Two of these upright plates carry the gear train of a small pull-back car, 2,000 a year. Positions are x, z in mm from the table under the front axle. Bulkhead faces at x = -32 and 105 have upright slots 10 x 3, centred at z = 28.5. A floor, 55 long and 3 thick, is centred at (36.5, 15.5), with 6 x 3 slots 21.5 either side of its middle. A 3 mm deck at z = 41 has a 10 x 3 slot at x = 75. Journals turn at (0, 25), 13 diameter, and (36.5, 34), 27.5 diameter. A rear axle, 11.4 mm across its corners and borne elsewhere, turns freely at (73, 25). An idler's 13 mm journal rests at (6.95, 43.54) and must be free to float 3.3 mm, 164° anticlockwise from +x. Its teeth load it with up to 10 N, shared by the pair. Use is dry and indoors, and assembly is without glue.

Everything here lies in one plane, so the frame is a single laser-cut piece of 3 mm MDF, and the laser sets all bearing centres in one pass.

Each bearing bore is 0.5 mm larger than its journal: 13.5 mm for the front axle and 28 mm for the large gear. The rear axle passes through another 13.5 mm hole without touching it. The idler gets a slot 13.5 mm wide and 16.8 mm long, whose ends are its two stops. About 6 mm of board remains between that slot and the front axle's bore.

Tabs enter the bulkheads, floor and deck. They have 0.5 mm chamfers to lead them in and stand 1.5 mm out of their slots. The floor's seat is 55.5 mm long, so the tabs locate the floor and its ends don't bind.

The thinnest place is the 3 mm web under the large bore. It lies directly on the floor, which backs it up. The ends taper to 16 mm high at the bulkheads.

CAD program (CadQuery, mm):

```python
"""Inner frame, drawn flat: x is the brief's x, y is its z, and the board lies half to each side of the XY plane."""

from math import acos, atan2, cos, degrees, hypot, radians, sin
import cadquery as cq

BOARD = 3  # set to each batch of board as measured: the floor's seat and the tabs' length follow it
RUN = 0.5  # a bearing hole is this much larger than what turns in it
LEAD_IN = 0.5  # chamfer on tabs
TAB = 10
PROUD = 1.5  # a frame's tab stands this far out of its slot
WHEELBASE = 73
MID = WHEELBASE / 2  # the floor and the large gear are centred here
WHEEL_D = 50
AXLE_Z = WHEEL_D / 2
BULKHEAD_PITCH = 140
BULKHEAD_X = (MID - BULKHEAD_PITCH / 2, MID + BULKHEAD_PITCH / 2)
FLOOR_Z = 15.5
FLOOR_L = 55
FOOT_W, FOOT_PITCH = 6, 43  # the frames' tabs in the floor
DECK_X = 75
DECK_Z = 41
FRAME_PROW = [(-19, 38), (-12.6, 57.3), (-1.5, 60)]
FRAME_BACK = [(7.5, 55.6), (15, 53.6), (24, 52.8), (36.5, 53.3), (45, 51.6), (51, 48), (55.5, 43), (63, DECK_Z - BOARD / 2)]
FRAME_TAB_Z = 28.5
FRAME_END_H, FRAME_TAPER = 16, 19  # height at the bulkheads
COLLAR_D = 13  # journals of the axles
MODULE = 1.5
GEAR_TEETH = 28
PINION_TEETH = 13  # pinion and idler
SPREAD = 0.3  # added to each centre distance for the bearings' play
GEAR_Z = 34
HUB_D, IDLER_HUB_D = 27.5, 13
THROW = 3.3  # the idler floats this far up its slot, out of the large gear, when the car coasts


def polar(radius, angle):
    return cq.Vector(radius * cos(radians(angle)), radius * sin(radians(angle)))


PINION_TO_IDLER = MODULE * PINION_TEETH + SPREAD
IDLER_TO_GEAR = MODULE * (PINION_TEETH + GEAR_TEETH) / 2 + SPREAD
PINION_TO_GEAR = hypot(MID, GEAR_Z - AXLE_Z)
IDLER_WAY = degrees(atan2(GEAR_Z - AXLE_Z, MID) + acos(
    (PINION_TO_IDLER**2 + PINION_TO_GEAR**2 - IDLER_TO_GEAR**2) / (2 * PINION_TO_IDLER * PINION_TO_GEAR)))
IDLER_AT = cq.Vector(0, AXLE_Z) + polar(PINION_TO_IDLER, IDLER_WAY)
THROW_WAY = IDLER_WAY + 90 + degrees(THROW / 2 / PINION_TO_IDLER)  # a chord round the pinion, so that these two stay in mesh


def tab(width, x, y, angle, proud=PROUD):
    """A tab that points along angle from (x, y), with a lead-in."""
    return (
        cq.Workplane("XY")
        .box(BOARD + proud, width, BOARD, centered=(False, True, True))
        .edges("|Z and >X").chamfer(LEAD_IN)
        .rotate((0, 0, 0), (0, 0, 1), angle)
        .translate((x, y, 0))
    )


front, rear = BULKHEAD_X[0] + BOARD / 2, BULKHEAD_X[1] - BOARD / 2
low, high = FRAME_TAB_Z - FRAME_END_H / 2, FRAME_TAB_Z + FRAME_END_H / 2
keel, deck_seat = FLOOR_Z - BOARD / 2, DECK_Z - BOARD / 2
slot_at = IDLER_AT + polar(THROW / 2, THROW_WAY)

frame = (
    cq.Workplane("XY")
    .moveTo(*FRAME_PROW[-1])
    .spline(FRAME_BACK, tangents=[(1, -0.55), (1, 0)], includeCurrent=True)
    .polyline(
        [(rear - FRAME_TAPER, deck_seat), (rear, high), (rear, low), (rear - FRAME_TAPER, keel),
         (front + FRAME_TAPER, keel), (front, low), (front, high), *FRAME_PROW[:-1]],
        includeCurrent=True,
    )  # keel and ends
    .close()
    .pushPoints([(0, AXLE_Z), (WHEELBASE, AXLE_Z)]).circle((COLLAR_D + RUN) / 2)
    .pushPoints([(MID, GEAR_Z)]).circle((HUB_D + RUN) / 2)
    .pushPoints([(slot_at.x, slot_at.y)])
    .slot2D(THROW + IDLER_HUB_D + RUN, IDLER_HUB_D + RUN, THROW_WAY)
    .extrude(BOARD / 2, both=True)
)

# seat of the floor
frame = frame.cut(cq.Workplane("XY").box(FLOOR_L + RUN, BOARD, BOARD).translate((MID, FLOOR_Z, 0)))
for side in (-1, 1):
    frame = frame.union(tab(FOOT_W, MID + side * FOOT_PITCH / 2, FLOOR_Z + BOARD / 2, -90))

for x, y, angle in [(front, FRAME_TAB_Z, 180), (rear, FRAME_TAB_Z, 0), (DECK_X, deck_seat, 90)]:
    frame = frame.union(tab(TAB, x, y, angle))

result = frame
```
